An airspeed probe, a steel tube 4 mm across, sticks out of a UAV wing's leading edge and must stay parallel to the flight direction after knocks in handling. With the leading edge on the probe's axis as datum, the tube reaches 47 mm ahead and its wider rear block begins 16 mm behind; the axis lies on the chord line of a 12% thick section with 203 mm chord and 3% camber, closed by 0.5 mm plastic skins, and a rib's face stands 8 mm inboard. This is the right wing; its leading edge sweeps back 5.6° toward the tip, and its trailing edge runs straight across. The air itself loads the probe with less than 0.1 N; 60 a year are needed.

The skins are too thin to hold a tube that sticks out 47 mm, so the space behind the leading edge is filled with a solid block. It follows the inside of both skins with a 0.1 mm bond line, a tapering wedge with two curved faces that sintering in PA12 makes directly.

The block is 16 mm wide. One side meets the rib, so glue holds it there as well as on the skin, and it can't twist. It ends where the probe's rear block begins, which then serves as the depth stop.

The bore is 4.3 mm, enough for a sintered hole to take the tube with epoxy. It closes fully round the tube for about 14 mm, over three diameters. Nearer the edge the wedge is thinner than the tube.

The part in build123d (millimetres):

```python
"""Probe socket, in the aircraft's axes: x to the left, y aft, z up.

The leading edge on the probe's axis lies at (-640, 510.3, 36).
"""

import math
from build123d import *

GLUE = 0.1  # bond line
SLIP = 0.3  # on the diameter of a sintered hole that takes a rod or tube
FAR = 200  # a cut that runs right through
SIDES = (1, -1)  # left, right
KINK_X = 340
TIP_X = 965
WING_LE, TIP_LE, WING_TE, WING_Z = 481, 542, 713, 36
THICKNESS, CAMBER, EDGE = 0.12, 0.03, 0.6  # NACA 3412 and half its trailing edge
SKIN = 0.5
SKIN_INSIDE = SKIN + GLUE
SPAR_Y = 575
RIB_T = 1.5
OUTER_RIBS = (476.5, 630.5, 760, 878)
PROBE_X, PROBE_Y, PROBE_D, PROBE_LENGTH = -640, 463, 4, 63


def both(half, middle=0):
    return middle - half, middle + half


def slab(xs=both(5 * FAR), ys=both(10 * FAR), zs=both(FAR), r=0):
    """A block between limits, its upright corners rounded by r."""
    low, high = zip(*map(sorted, (xs, ys, zs)))
    block = Solid.make_box(*(b - a for a, b in zip(low, high)), Plane(low))
    return block.fillet(r, block.edges().filter_by(Axis.Z)) if r else block


def rod(d, x, y, z):
    """A cylinder along the one coordinate that is given as (from, to)."""
    a, b = (Vector(*(v[k] if isinstance(v, tuple) else v for v in (x, y, z))) for k in (0, 1))
    return Solid.make_cylinder(d / 2, (b - a).length, Plane(a, z_dir=b - a))


def cut(*solids):
    for solid in solids:
        add(solid, mode=Mode.SUBTRACT)


def foil_side(foil, side, inset=0, front=0, back=1):
    """Points (y, height over the chord) on one side of a NACA four-digit section, between two shares of its chord."""
    lead, trail, thickness, camber, edge = foil
    chord = trail - lead

    def point(u):
        f = u * u
        half = 5 * thickness * chord * (0.2969 * abs(u) - 0.126 * f - 0.3516 * f**2 + 0.2843 * f**3 - 0.1036 * f**4) + edge * f
        mean = camber * chord * (1 - ((f - 0.4) / (0.4 if f < 0.4 else 0.6)) ** 2)
        return Vector(lead + f * chord, mean + math.copysign(half, u))

    points = []
    for k in range(17):
        u = side * (front**0.5 + (back**0.5 - front**0.5) * k / 16)
        along = (point(u + 1e-4) - point(u - 1e-4)).normalized()
        points.append((point(u).X + along.Y * inset, point(u).Y - along.X * inset))
    return points


def outline(plane, first, second):
    """A closed wire of two splines, with straight ends where they don't meet."""
    a, b = ([plane.from_local_coords(p) for p in side] for side in (first, second))
    steps = list(range(len(a)))
    edges = [Edge.make_spline(a, parameters=steps), Edge.make_line(a[-1], b[-1]), Edge.make_spline(b[::-1], parameters=steps)]
    return Wire(edges + ([Edge.make_line(b[0], a[0])] if (a[0] - b[0]).length > 1e-4 else []))


def section(plane, foil, inset=0, front=0, back=1):
    return outline(plane, *(foil_side(foil, side, inset, front, back) for side in SIDES))


def station(x, z=WING_Z):
    return Plane((x, 0, z), x_dir=(0, 1, 0), z_dir=(1, 0, 0))


def wing_foil(x):
    return WING_LE + (TIP_LE - WING_LE) * max(abs(x) - KINK_X, 0) / (TIP_X - KINK_X), WING_TE, THICKNESS, CAMBER, EDGE


def wing_body(xs, inset=0, front=0, back=1):
    return Solid.make_loft([section(station(x), wing_foil(x), inset, front, back) for x in xs], True)


def wing_room(xs):
    return wing_body(xs, SKIN_INSIDE, 0.004, 0.93)


with BuildPart() as socket:
    add(wing_room(both(-PROBE_X - OUTER_RIBS[1] - RIB_T, PROBE_X)) & slab(ys=(PROBE_Y, PROBE_Y + PROBE_LENGTH)))
    cut(rod(PROBE_D + SLIP, PROBE_X, (PROBE_Y, SPAR_Y), WING_Z))

result = socket.part
```
